When a damper of this model car closes fully, its flat body end would strike the rim of the plastic spring seat. A cushion is wanted that takes up the last 1.5 mm or so of travel. It lives in the seat's round pocket, 10 mm across and 2.5 mm deep, through which the 3 mm steel damper rod passes, and it must stay put when the seat is taken off. Traces of silicone oil and dust reach it. Production is 48 a year.

A plain rubber ring does this. It is 4 mm thick, so it stands 1.5 mm out of the 2.5 mm pocket and is squeezed by 37% when the hard faces meet.

Rubber keeps its volume, so it needs somewhere to go. The ring holds about 176 mm³, and the pocket around the rod about 179 mm³. An 8 mm outside diameter therefore lets it bulge until it just fills the pocket; a wider ring would go solid before the faces touch.

The bore is 2.85 mm, so the ring grips the 3 mm rod and stays on it. NBR stands silicone oil. At 48 a year the rings are cut by laser from 4 mm sheet, which needs no tool.

CAD program (FreeCAD, mm):

```python
"""Bump stop."""

import FreeCAD as App
import Part
from FreeCAD import Vector

SHOCK_ROD_D = 3
BUMP_D = 8
BUMP_T = 4


def make_bump_stop():
    bush = Part.makeCylinder(BUMP_D / 2, BUMP_T)
    hole = Part.makeCylinder((SHOCK_ROD_D - 0.15) / 2, BUMP_T + 2, Vector(0, 0, -1))
    return bush.cut(hole)


result = make_bump_stop()
Part.show(result)
```
